- What it does: gives the right half of a fume hood's control face a smooth surface that wipes clean round the start key and the air-sampling port.
- Where it sits: on a flat ABS face, 144 mm high. Datum is the middle of the face's lower edge, x to the right, y up the face. The face ends at x 398.
- Left neighbour: a separate film that stops at x −5.
- Start key: centre x 104, y 60. Its bezel is 25 mm across and stands 2.2 mm off the face.
- Sampling port: centre x 126, y 86. Its head is 20 mm across and 1.5 mm high.
- Key and port are fitted after the film. Each is clamped by a nut behind the face and must seat on the ABS itself.
- Exposure: 15 to 40 °C, wiped with ethanol and bleach.
- Volume: 2,000 a year.

A flat surface that gets wiped with ethanol and bleach suits self-adhesive polyester. The outline and both holes are cut in one stroke of a steel-rule die.

The film is 386 × 131 mm and runs from x 5 to 391 and from y 5 to 136. That leaves 10 mm to the film on the left, 7 mm at the face's end, 5 mm below and 8 mm above, so a slightly crooked film still lies wholly on the flat. The corners have a 5 mm radius, because a sharp corner is the first to peel.

The holes are larger than the heads, to let key and port clamp on hard ABS and not on a layer of adhesive. The key's hole is 29 mm and the port's 24 mm, each 2 mm clear of its head all round. A film laid by hand can easily sit 1 mm off: in a 21 mm hole, only 0.5 mm clear, the port's head would then land 0.5 mm over the film's edge and not seat on the ABS. Between the holes 7.5 mm of film remains, still wide enough to cut and handle without tearing.

At 0.5 mm thick the film stays below both heads.

CAD program (FreeCAD, mm):

```python
"""Key film. The origin is the middle of its back; FACE_FILM_AT (that middle), KEY_AT and SAMPLE_AT are measured from the middle of the face's lower edge."""

import FreeCAD as App
import Part
from FreeCAD import Vector

FILM_T = 0.5
FACE_FILM, FACE_FILM_AT = (386, 131), (198, 70.5)
KEY_AT = (104, 60)
SAMPLE_AT = (126, 86)


def plate(length, width, thickness, radius):
    box = Part.makeBox(length, width, thickness, Vector(-length / 2, -width / 2, 0))
    corners = [e for e in box.Edges if e.BoundBox.ZLength > thickness / 2]
    return box.makeFillet(radius, corners)


def make_face_film():
    return plate(*FACE_FILM, FILM_T, 5)


film = make_face_film()
for at, d in ((KEY_AT, 29), (SAMPLE_AT, 24)):  # 2 clear of each head all round
    pos = Vector(*at, -1) - Vector(*FACE_FILM_AT, 0)
    film = film.cut(Part.makeCylinder(d / 2, FILM_T + 2, pos))

result = film
Part.show(result)
```
